- A battery pack slides sideways into a robot's closed box. This part seats it and guides it home.
- Pack: 320 long, 180 deep, 220 high, 12.5 kg; its bottom edges are rounded by 4 mm.
- Datum: the middle of the pack's underside; x along its length, y toward the back.
- M6 threads in the underside at (±140, −70) and (±110, 70). Their screws come up through the box's 2 mm floor, to which the part is welded.
- Nuts 2 mm high stand on that floor at (±150, −98), in the pack's way as it slides in. The part must end before y = −93.
- The box's back wall is at y = 108.
- Load: 390 N downward in a jolt; 65 N along x in an emergency stop.
- Damp air. 6 a year.

The pack has to ride over nuts 2 mm high, so the floor is 3 mm sheet: the pack passes them with 1 mm to spare. I laser-cut 5052-H32 and fold up three sides; the front stays open for loading.

The side guides stand 160.5 mm from the middle, which gives the pack 0.5 mm of play at each end. The back guide stands at 90 mm, touches the pack, and so brings its threads over the holes. The bends have an inside radius of 3 mm, which the pack's 4 mm edges clear.

The guides rise 17 mm above the floor, enough to steer the pack, and stop 10 mm short of the blank's corners so that the folds don't meet. Four 7 mm holes pass the M6 screws. Front and rear holes are spaced differently, so a pack turned round can't be screwed down.

The part in CadQuery (millimetres):

```python
"""Pack tray. Lifts the pack over the floor's nuts, guides its sides and stops its back. z = 0 is the tray's underside, 3 below the pack's"""

import math
import cadquery as cq

CHASSIS = 3  # bends have an inside radius of one thickness
PACK = (320, 180, 220)
PACK_HOLES = [(-140, -70), (140, -70), (-110, 70), (110, 70)]
PACK_HOLE = 7
PACK_PLAY = 0.5
PACK_GUIDE = 20


def fold_up(plane, origin, length, height, t, short=0):
    """A flange centred on an edge of a blank, from z = 0 to t. The plane's x points out of the blank and its y up."""
    c = math.sqrt(0.5)
    return (
        cq.Workplane(plane, origin=origin)
        .moveTo(0, 0)
        .threePointArc((2 * t * c, 2 * t * (1 - c)), (2 * t, 2 * t))
        .lineTo(2 * t, height)
        .lineTo(t, height)
        .lineTo(t, 2 * t)
        .threePointArc((t * c, t * (2 - c)), (0, t))
        .close()
        .extrude(length / 2 - short, both=True)
    )


a, b = PACK[0] / 2 + PACK_PLAY - CHASSIS, PACK[1] / 2 - CHASSIS
side = fold_up("XZ", (a, 0, 0), 2 * b, PACK_GUIDE, CHASSIS, 10)
back = fold_up("YZ", (0, b, 0), 2 * a, PACK_GUIDE, CHASSIS, 10)

tray = (
    cq.Workplane("XY")
    .rect(2 * a, 2 * b)
    .extrude(CHASSIS)
    .union(side)
    .union(back)
    .union(side.mirror("YZ"))
)
holes = cq.Workplane("XY").pushPoints(PACK_HOLES).circle(PACK_HOLE / 2).extrude(CHASSIS)

result = tray.cut(holes)
```
